- Job: tie the two long sides of a table frame together and hold two wooden slide guides that run along the table.
- Datum: the middle of this piece's upper seating plane.
- The frame sides' inner faces are 612 apart. Each has two holes for 10 mm dowels, 15 deep, 20 either side of the centreline and 17.5 below the seating plane.
- The guides sit above, with 1.5 mm packing (chosen from 0.5 to 2.5 at each rail), centred 110 either side of the middle and 50 wide. Each is fixed from below by two 5 mm wood screws, 20 either side of the centreline; the screws are 60 long and need 23 in the guide.
- Nothing may hang more than 38 below the seating plane.
- When someone leans on the table's end, each guide pulls up with as much as 250 N.
- Dry indoor use, out of sight. 1,500 a year.

The rail works as a short beam pulled up at two points. Beech is strong, holds dowels well and needn't match the visible wood.

I make it 612 x 70 x 35. The width leaves 15 mm of wood beyond each dowel's centre. The 35 mm height stays inside the 38 allowed, and a 60 mm screw then passes rail and packing with 23.5 left for the guide. That is with 1.5 mm packing. With 2.5 mm only 22.5 is left, 0.5 short, so the countersinks as drawn must be opened from 10 to 12 mm before the rail is made: the heads then sit 1 mm deeper, and 23.5 is left even there.

The moment is 250 N x 196 mm = 49 N·m. Even if both countersinks are taken off the full height, leaving 50 mm of width, the stress is only 4.8 MPa. With 12 mm countersinks 46 mm is left, and it is 5.2 MPa.

Each end has two 10 mm holes, 27 deep, for the 26 mm of a 40 mm dowel that the frame side doesn't take. The four screw holes are 5.5 mm and countersunk from below, so the heads lie flush as drawn, and 1 mm in once the countersinks are opened to 12 mm. The long edges are rounded to 2 mm. It is planed, sawn and jig-bored.

The model, in CadQuery:

```python
"""Cross rail, its length along Y. The origin is the middle of the piece, 17.5 below the seating plane."""

import cadquery as cq

APRON_R = 2
END_APRON = 560
RAIL_W = 70
RAIL_T = 35
RAIL_PITCH = 40
DOWEL_D, DOWEL_L, DOWEL_IN_APRON = 10, 40, 14
HEAD_FLAT = 26  # from each end of the frame's 560 end piece to the frame side's inner face
LEG_Y = END_APRON / 2 + HEAD_FLAT
RAIL_L = 2 * LEG_Y
GUIDE_Y = 110
CLEAR = {4: 4.5, 5: 5.5}
SINK = {4: 8, 5: 10}

rail = cq.Workplane("XY").box(RAIL_W, RAIL_L, RAIL_T).edges("|Y").fillet(APRON_R)

for end in ("<Y", ">Y"):
    rail = (
        rail.faces(end)
        .workplane(origin=(0, 0, 0))
        .rarray(RAIL_PITCH, 1, 2, 1)
        .hole(DOWEL_D, DOWEL_L - DOWEL_IN_APRON + 1)
    )

rail = (
    rail.faces("<Z")
    .workplane(origin=(0, 0, 0))
    .rarray(RAIL_PITCH, 2 * GUIDE_Y, 2, 2)
    .cskHole(CLEAR[5], SINK[5], 90)
)

result = rail
```
